A tank cradle sits on the end of a tubular spoke, and this piece joins them. The spoke's end face is the datum; its bore is 42.8 mm for 58 mm. The cradle's band has a back of 387.5 mm radius, centred 405.8 mm above the datum on an axis parallel to the rack's spine. Two ribs, 2 mm thick and 19 mm wide, run round its back, 30.5 mm to either side. The band has four M5 countersunk holes, ±14.5 mm along the spine and ±17 mm across. In half the pieces a steel ring of 28.04 mm is pressed in, its foot at +6 mm; it passes 700 N along the spine at about +18 mm. An 18 mm tank pin and a 14 mm hexagon key must pass through the middle. The cradle weighs on it with 350 N. Spoke and cradle must be earthed through it. Need: 32 a year.

Aluminium 6061-T6 matches the spoke and cradle and is light. The piece is turned, then the saddle, ledges and screw holes are milled. It is anodised except on the threads, the ring's seat and the earthing groove.

A 42.6 mm plug, 35 mm long, is bonded into the spoke. Near its tip a groove with a 40 mm root holds a contact spring that touches the tube's bare bore. The plug is hollowed to 34 mm.

The 56 mm head has a saddle of the band's own radius, 41.6 mm wide, which fits between the ribs. Flat ledges 2 mm lower touch the ribs' backs along the middle, so the cradle rests on both.

The ring's seat is 28 mm, a press fit of 0.04 mm. It is about 12 mm deep, so 700 N presses on it with 2 MPa on average, and more at its upper edge. Below it a 19 mm hole clears the pin and the key. The four M5 threads are blind and stay about 6 mm clear of the ring's seat.

The model, in build123d:

```python
"""Spoke shoe."""

from math import dist, radians, sin
from build123d import *

TANKS = 8
STEP = 360 / TANKS
SEAT_R = 380  # the tank's radius
PAD_T, BAND_T, RIB_T = 1.5, 6, 2
BAND_R = SEAT_R + PAD_T
BACK_R = BAND_R + BAND_T
CRADLE_R = BACK_R + RIB_T
TANK_AXIS = CRADLE_R / sin(radians(STEP / 2))  # neighbours touch rib to rib
RIB_W, RIB_X = 19, 30.5
SPOKE_TO = 612
SPOKE_SEAT_D = 42.8
BOND = 0.2
PLUG_D = SPOKE_SEAT_D - BOND
EARTH_ROOT_D = 40
EARTH_GROOVE_W = 2
EARTH_Z = 5
SHOE_D, SHOE_H = 56, 19.5
SHOE_PLUG, SHOE_BORE, SHOE_FLOOR = 35, 34, 5
SHOE_ACCESS = 19  # the hexagon key and the tank's pin pass through it
SHOE_AXIS = TANK_AXIS - SPOKE_TO
SHOE_SADDLE = 2 * RIB_X - RIB_W - 0.4
SHOE_SCREWS = [(x, y) for x in (-14.5, 14.5) for y in (-17, 17)]
SHOE_THREAD = 13
THRUST_D = 28
THRUST_Z = 6
PITCH = {3: 0.5, 4: 0.7, 5: 0.8, 6: 1, 16: 2}
CORE = {3: 2.5, 4: 3.3, 5: 4.2, 6: 5, 16: 14}
UP = (Align.CENTER, Align.CENTER, Align.MIN)


def groove(d, root_d, z, width):
    """The corners of a groove about z, as they follow with rising z."""
    return [(d, z - width / 2), (root_d, z - width / 2), (root_d, z + width / 2), (d, z + width / 2)]


SHOE = ([(PLUG_D, -SHOE_PLUG, 1), *groove(PLUG_D, EARTH_ROOT_D, EARTH_Z - SHOE_PLUG, EARTH_GROOVE_W), (PLUG_D, 0), (SHOE_D, 0, 0.5), (SHOE_D, SHOE_H)],
        [(SHOE_BORE, -SHOE_PLUG), (SHOE_BORE, -SHOE_FLOOR), (SHOE_ACCESS, -SHOE_FLOOR), (SHOE_ACCESS, THRUST_Z), (THRUST_D, THRUST_Z), (THRUST_D, SHOE_H)])


def chamfered(profile):
    """Outside and inside as (radius, z), with their chamfers cut."""
    outside, inside = profile
    loop = [((d / 2, z), edge) for d, z, *edge in outside + inside[::-1]]
    corners = []
    for k, (at, edge) in enumerate(loop):
        beside = (loop[k - 1][0], loop[(k + 1) % len(loop)][0])
        corners.append([tuple(a + (b - a) * edge[0] / dist(at, to) for a, b in zip(at, to)) for to in beside] if edge else [at])
    return sum(corners[:len(outside)], []), sum(corners[len(outside):], [])[::-1]


def half_section(profile):
    outside, inside = chamfered(profile)
    return Plane.XZ * Face(Wire.make_polygon(outside + inside[::-1]))


def drilled_depth(size, thread):
    return thread + 3 * PITCH[size]


def blind_thread(size, thread):
    """A tapped hole from z = 0 down, with its deeper core hole."""
    core, depth = CORE[size] / 2, drilled_depth(size, thread)
    outline = [(0, 0), (size / 2, 0), (size / 2, -thread), (core, -thread), (core, -depth), (0, -depth - 0.6 * core)]
    return Solid.revolve(Plane.XZ * Face(Wire.make_polygon(outline)), 360, Axis.Z)


with BuildPart() as shoe:
    revolve(half_section(SHOE), Axis.Z)
    with BuildSketch(Plane.YZ):  # saddle for the band
        with Locations((0, SHOE_AXIS)):
            Circle(BACK_R)
    extrude(amount=SHOE_D, both=True, mode=Mode.SUBTRACT)
    with Locations(*[(side * (SHOE_SADDLE + SHOE_D) / 2, 0, SHOE_AXIS - CRADLE_R) for side in (-1, 1)]):  # ledges for the ribs
        Box(SHOE_D, SHOE_D, SHOE_H, align=UP, mode=Mode.SUBTRACT)
    with Locations(*[(x, y, SHOE_H) for x, y in SHOE_SCREWS]):
        add(blind_thread(5, SHOE_THREAD), mode=Mode.SUBTRACT)

result = shoe.part
```
